- The running surface of a crawler wheel, for wet, greasy pipes from 400 mm bore upwards.
- Datum: the wheel's inner face, which stands 100 mm from the crawler's middle; z runs outward.
- It sits on an aluminium disc: radius 93 from z = 0 to 15, a cone down to radius 75 at z = 28, then radius 75 to z = 36.
- Rolling radius 110; nothing may stand beyond z = 36.
- In the smallest pipe the crawler must sit as low as it can.
- Loads: 240 N on one wheel, 164 N of drive at the rim, and side scrub in turns.
- It must not creep on the disc. Sewage, oil and grease, up to 40 °C.
- One simple mould is available. 600 a year.

Grip and oil resistance settle the material: NBR holds up in grease, where natural rubber swells. It is pressed and cured on the disc itself, so the bond takes the drive torque and no clamp ring is needed.

The land is 110 mm in radius and runs to z = 18. From there a bevel falls to radius 79 at the outer face. With a square outer corner, the wheel would touch a 400 mm pipe 136 mm from the crawler's middle instead of 118, and the crawler would ride 15 mm higher. The cost is contact on the land's edge, which wears first.

Twenty-eight grooves, 11 mm wide and 4 mm deep, give edges to bite through slime. They run straight across and open at both sides, so dirt can leave and the mould can part along the axis. Under them 13 mm of rubber remains above the rim.

CAD program (CadQuery, mm):

```python
"""Tyre."""

import cadquery as cq

WHEEL_R = 110
WHEEL_W = 36
TREAD_W, TREAD_BLOCKS, TREAD_GAP, TREAD_DEEP = 18, 28, 11, 4
SHOULDER_R = 79
RIM_R = 93
RIM_W = 15
LIP_R = 75
LIP_Z = 28

tyre = (
    cq.Workplane("XZ")
    .polyline([
        (RIM_R, 0),
        (WHEEL_R - TREAD_DEEP - 1, 0),
        (WHEEL_R, 1.5),
        (WHEEL_R, TREAD_W),
        (SHOULDER_R, WHEEL_W),
        (LIP_R, WHEEL_W),
        (LIP_R, LIP_Z),
        (RIM_R, RIM_W),
    ])
    .close()
    .revolve(360, (0, 0, 0), (0, 1, 0))
)

gaps = (
    cq.Workplane("XY")
    .polarArray(WHEEL_R, 180 / TREAD_BLOCKS, 360, TREAD_BLOCKS)
    .rect(2 * TREAD_DEEP, TREAD_GAP)
    .extrude(WHEEL_W)
    .edges("|Z")
    .fillet(1.5)
)

result = tyre.cut(gaps)
```
